- Right-hand upright of a carved, drop-down chest door, 20 mm thick.
- Datum: centre of the visible face.
- Rails above and below are 238 mm apart. Each has a mortise 68 mm long, 6.2 mm wide and 19 mm deep, centred on the datum and 11 mm behind the face.
- The door's outer edge is 41 mm to the right. A 6 mm panel on the left starts 32.5 mm from the datum, its front 8 mm behind the face.
- On the rear, a folding stay's bracket, 12 mm wide, has two screw holes 12 mm to the right, 42 and 74 mm down.
- A 12 mm shoe-rack cheek meets the rear, centred 2 mm to the left. Its edge has 6 mm bores 67 mm up and 93 mm down.
- The stay pulls 95 N off the rear face and 55 N downwards, at a pivot 15 mm behind that face, 17 mm to the right and 58 mm down.
- Dry indoor use; 300 a year.

Carving, joints and screws all call for solid wood, so this is oak, 82 mm wide, with its grain upright.

A tenon 62 mm wide, 6 mm thick and 18 mm long at each end fits the rails' mortises. The left edge has a groove 10 mm deep for the panel, which leaves 1.5 mm for movement. The door's outer edge has none.

The carving is a field sunk 2.5 mm inside a 7 mm border. A scroll is left standing in it, with 1.5 mm bevels and two round dimples. Nothing is undercut, so small router cutters reach it all from the front.

Shallow relief also protects the rear fixings. The two 6 mm dowel holes are 12.5 mm deep and stop 5 mm short of the sunk field. The bracket's two pilots are 14 mm deep and stop 3.5 mm short. Each of its screws takes half of the stay's direct pull, 48 N. The downward pull, 15 mm off the face, adds 55 × 15 / 32 = 26 N to the upper one. The direct pull lies 5 mm outside the screws and pries the bracket about its far edge, 6 mm from them, which adds 95 × 5 / 6 / 2 = 40 N to each. The upper screw thus holds about 114 N, far below the 1 kN or more that draws such a screw out of oak.

The part in CadQuery (millimetres):

```python
"""Right stile."""

from math import sin, tan
import cadquery as cq

FIT = 0.2  # glue room in grooves
SMALL_DOWEL = (6, 30)
FACE_DEPTH = 12.5
FITTING_SCREW = (3.5, 16, 2.5, 3.8)
CASE_W, FLAP_T, FLAP_LOW, FLAP_HIGH = 700, 20, 102, 462
TOP_RAIL_W, BOTTOM_RAIL_W, STILE_W = 70, 52, 82
OPENING_H = FLAP_HIGH - FLAP_LOW - TOP_RAIL_W - BOTTOM_RAIL_W
STILE_X = (CASE_W - STILE_W) / 2
PANEL_Z = FLAP_LOW + BOTTOM_RAIL_W + OPENING_H / 2
PANEL_Y, PANEL_T = 8, 6
GROOVE_W = PANEL_T + FIT
GROOVE_DEPTH = 10
TENON_W = STILE_W - 2 * GROOVE_DEPTH
TENON_L = 18
BORDER, RELIEF, BEVEL, FIELD_R, DIMPLE_BALL = 7, 2.5, 1.5, 2, 9.525
SCROLL = [(-23, 101), (-5, 101), (2, 92), (9, 101), (29, 101), (29, 77), (21, 67), (29, 42), (26, 8), (8, -22), (-8, -45), (-9, -66),
          (1, -78), (10, -69), (1, -57), (6, -36), (29, -19, 2), (23, -41), (31, -58), (28, -88), (6, -95), (-19, -88), (-25, -58),
          (-14, -30), (4, -4), (15, 20), (11, 45), (0, 43), (5, 20), (-9, 2), (-20, -24, 2), (-22, 20), (-21, 50), (-15, 67), (-23, 77)]
SCROLL_DIMPLES = [(-10, 87), (15, 87)]
SIDE_T = 18
SIDE_X = CASE_W / 2 - SIDE_T
STAY_FOOT = (35, 215)
STEEL_T = 2
BRACKET_SCREWS = (-16, 16)
FITTING_X = SIDE_X - 11
CHEEK_X = 301
CHEEK_T = 12
CHEEK_DOWELS = (180, 340)


def rounded(corners):
    """An outline through corners (u, v, radius); a corner without a radius is rounded as fully as its sides allow."""
    points = [cq.Vector(*corner[:2]) for corner in corners]
    arcs = []
    for corner, before, point, after in zip(corners, points[-1:] + points, points, points[1:] + points):
        a, b = before - point, after - point
        half = a.getAngle(b) / 2
        radius = corner[2] if len(corner) > 2 else 0.48 * min(a.Length, b.Length) * tan(half)
        a, b = a.normalized(), b.normalized()
        reach = radius / tan(half)
        middle = point + (a + b).normalized() * (radius / sin(half) - radius)
        arcs.append((point + a * reach, middle, point + b * reach))
    outline = cq.Workplane("XZ").moveTo(arcs[-1][2].x, arcs[-1][2].y)
    for start, middle, end in arcs:
        outline = outline.lineTo(start.x, start.y).threePointArc((middle.x, middle.y), (end.x, end.y))
    return outline.close()


# A stile with a tenon at each end and a panel groove in its left edge
panel_middle = PANEL_Y + PANEL_T / 2
tenons = cq.Workplane("XY").box(TENON_W, PANEL_T, OPENING_H + 2 * TENON_L).translate((0, panel_middle, 0))
groove = cq.Workplane("XY").box(2 * GROOVE_DEPTH, GROOVE_W, OPENING_H).translate((-STILE_W / 2, panel_middle, 0))
part = (
    cq.Workplane("XY")
    .box(STILE_W, FLAP_T, OPENING_H, centered=(True, False, True))
    .union(tenons)
    .cut(groove)
)

# The sunk field, with the scroll left standing in it
field = (
    cq.Workplane("XZ")
    .rect(STILE_W - 2 * BORDER, OPENING_H - 2 * BORDER)
    .extrude(-RELIEF)
    .edges("|Y")
    .fillet(FIELD_R)
    .cut(rounded(SCROLL).extrude(-RELIEF))
)
part = part.cut(field)
part = part.faces("<Y").filter(lambda face: not face.innerWires()).edges().chamfer(BEVEL)

dimples = (
    cq.Workplane("XY")
    .pushPoints([(x, RELIEF - DIMPLE_BALL / 2, z) for x, z in SCROLL_DIMPLES])
    .sphere(DIMPLE_BALL / 2)
)
part = part.cut(dimples)

# Holes from the back; points are (z, x)
back = cq.Workplane("ZX", origin=(0, FLAP_T, 0))
dowels = [(z - PANEL_Z, CHEEK_X + CHEEK_T / 2 - STILE_X) for z in CHEEK_DOWELS]
pilots = [(STAY_FOOT[1] + z - PANEL_Z, FITTING_X - STILE_X) for z in BRACKET_SCREWS]
part = part.copyWorkplane(back).pushPoints(dowels).hole(SMALL_DOWEL[0], FACE_DEPTH)
part = part.copyWorkplane(back).pushPoints(pilots).hole(FITTING_SCREW[2], FITTING_SCREW[1] - STEEL_T)

result = part
```
